Removable earthed guard for the neutral's side of an indoor busway joint; 6,000 a year.

- Datum (mm): x outward from two end-block pads, y from the section's middle, z from mid height.
- Pads: y 7 to 28, z ±68 to ±88. M6 threads at y 14, z ±80; their height varies with the housing.
- Foam gasket, 3 thick, on a seat at x -2: a ring out to y 21, z ±67.5, and tails to y 6.5, z ±94.
- Wrapped bars pass through, out to y 11.5, z ±61.
- Joint pack: fits faces at y 34.5 and 37, ending at x 102. Its slot takes a separate 6 mm key, 7.5 proud at x 90, z 0.
- Joint covers seal on edges at z ±94.
- Bare neutral: face at y 25.5, tip at x 100; needs 8 of air.
- Another guard fills y below 0.
- A 6 mm pin stands at y 0, z 79. In wrong positions it meets the guard at z -79 and must stop it.
- Section set down on this free edge alone: 32 x 9.81 = 314 N.

One L does both jobs: its leg closes the joint's side, and its flange screws to the pads and squeezes the gasket from 3 to 2. It is stamped from 2.5 S355, bent on a brake, since 6,000 bends a year are too few for a bending station, and tinned.

The leg's inner face at y 34.5 leaves the neutral 9 of air. It ends 2 past the bar tip, so the guard meets the floor first. The 314 N then acts about 8 outside the pads: 314 x 8 / (40 x 2.5²/6) = 60 MPa, far below yield. The free edge has 1 mm lead-ins for the pack.

The flange is cut back to y 12.5 and z ±63.5 to clear the bars. Its slots are 8 high for the housing's scatter but only 6.4 wide, which limits sideways play to 0.2 either way and protects the air gap.

Only the upper tab is notched for the pin. In a wrong position the plain tab stops 2.5 short, and the screw misses its thread. A 6 mm hole in the leg takes the key, a clinched stud.

The model, in OpenSCAD:

```openscad
// Side plate. It leaves room beside the neutral for the joint pack's splice plate and insulator.

$fn = 96;

HEIGHT = 188;
MID = HEIGHT / 2;
WEB_H = 129;
FLOOR_T = 3.5;
SEAT = MID - WEB_H / 2;  // the face on which the webs stand
TROUGH = SEAT - FLOOR_T;  // from the lips' edge down to the channel's floor
REACH = 102;  // from the flange
PLATE_T = 2.5;
PLATE_CORNER_R = 10;
PLATE_BEND_R = 1.5 * PLATE_T;  // the usual radius for S355
PLATE_LEAD_IN = 1;  // on both faces of the leading edge
TAB_Y = 0.5;
TAB_R = 1.5;
SLOT_W = 6.4;  // close on M6 across the bars,
SLOT_L = 8;  // and long for the housing's scatter in height
TAB_H = 30.5;
NOTCH_PLAY = 1;  // the flanges' notches clear the stack wherever the screws sit in their slots
NOTCH_R = 2;
KEY_D = 6;
KEY_X = REACH - 12;
CODE_Z = 11;
CODE_NOTCH_W = 7;  // over this guard's tab and its neighbour's, half in each
CODE_NOTCH_H = 8.5;
CODE_NOTCH_R = PLATE_T / 2;
BAR_T = 4;
PE_T = 2;  // earth bar of half section, from slit and deburred strip: its edges lie beyond the liner's flat
FILM_T = 0.5;  // four layers of half-lapped polyester shrink tape with their adhesive, class B
LINER_T = 0.5;
TIP_PITCH = 12.5;
EARTH_GAP = 9;  // air from the outer live ends to earthed metal: 8 for 8 kV (IEC 61439-1), and 1 for scatter
LIVE = ["L3", "L2", "L1", "N"];  // from the earth bar outward
L2 = 1;  // places in LIVE
N = 3;
STACK_PITCH = BAR_T + 2 * FILM_T;
PACK_T = len(LIVE) * STACK_PITCH;
PACK_Y = PE_T / 2;
STACK_Y = (PE_T + PACK_T) / 2 + LINER_T;  // the faces of the stack, with its earth bar
NOTCH_Y = STACK_Y + NOTCH_PLAY;
BAR_Y = [for (k = [0 : len(LIVE) - 1]) PACK_Y - PACK_T / 2 + (k + 0.5) * STACK_PITCH];
TIP_Y = [for (k = [0 : len(LIVE) - 1]) BAR_Y[L2] + (k - L2) * TIP_PITCH];
SIDE_Y = TIP_Y[N] + BAR_T / 2 + EARTH_GAP;
BLOCK_H = 24;
PORT_Y = 14;
PORT_Z = BLOCK_H / 2;
PLATE_HOLE_Z = MID - TROUGH + PORT_Z;
CODE_NOTCH_Z = MID - TROUGH + CODE_Z;
inner = SIDE_Y;
keyed = true;

outer = inner + PLATE_T;
eps = 0.01;

function arc(c, r, from, to, steps = 24) =
    [for (i = [0 : steps]) let (a = from + (to - from) * i / steps) c + r * [cos(a), sin(a)]];

module section() {
    bend = [PLATE_T + PLATE_BEND_R, inner - PLATE_BEND_R];
    polygon(concat(
        [[0, TAB_Y], [PLATE_T, TAB_Y]],
        arc(bend, PLATE_BEND_R, 180, 90),
        [
            [REACH - PLATE_LEAD_IN, inner],
            [REACH, inner + PLATE_LEAD_IN],
            [REACH, outer - PLATE_LEAD_IN],
            [REACH - PLATE_LEAD_IN, outer]
        ],
        arc(bend, PLATE_BEND_R + PLATE_T, 90, 180)
    ));
}

module rounded_rectangle(w, h, r) {
    offset(r = r) square([w - 2 * r, h - 2 * r], center = true);
}

// Waste outside the radius of a corner at the origin, with the material toward -x and -y
module corner_waste(r) {
    translate([-r, -r]) difference() {
        square(r + eps);
        circle(r);
    }
}

// Rounds a corner on the flange's free edge, with the material toward side * z
module tab_corner(z, side, r) {
    translate([TAB_Y, z]) scale([-1, -side]) corner_waste(r);
}

module slot() {
    hull()
        for (s = [-1, 1])
            translate([0, s * (SLOT_L - SLOT_W) / 2]) circle(d = SLOT_W);
}

// Openings in the flange, with y and z as the sketch's axes
module flange_cuts() {
    rounded_rectangle(2 * NOTCH_Y, HEIGHT - 2 * TAB_H, NOTCH_R);
    for (s = [-1, 1]) {
        translate([PORT_Y, s * PLATE_HOLE_Z]) slot();
        tab_corner(s * MID, -s, TAB_R);
        tab_corner(s * (MID - TAB_H), s, TAB_R);
    }

    code_z = keyed ? CODE_NOTCH_Z : -CODE_NOTCH_Z;
    translate([0, code_z]) rounded_rectangle(CODE_NOTCH_W, CODE_NOTCH_H, CODE_NOTCH_R);
    for (s = [-1, 1])
        tab_corner(code_z + s * CODE_NOTCH_H / 2, s, CODE_NOTCH_R);
}

// Corners and key hole of the side, with x and z as the sketch's axes
module side_cuts() {
    for (s = [-1, 1])
        translate([REACH, s * MID]) scale([1, s]) corner_waste(PLATE_CORNER_R);
    if (keyed)
        translate([KEY_X, 0]) circle(d = KEY_D);
}

difference() {
    linear_extrude(height = HEIGHT, center = true) section();

    translate([-eps, 0, 0]) rotate([90, 0, 90])
        linear_extrude(height = PLATE_T + 2 * eps) flange_cuts();

    translate([0, outer + eps, 0]) rotate([90, 0, 0])
        linear_extrude(height = PLATE_T + 2 * eps) side_cuts();
}
```
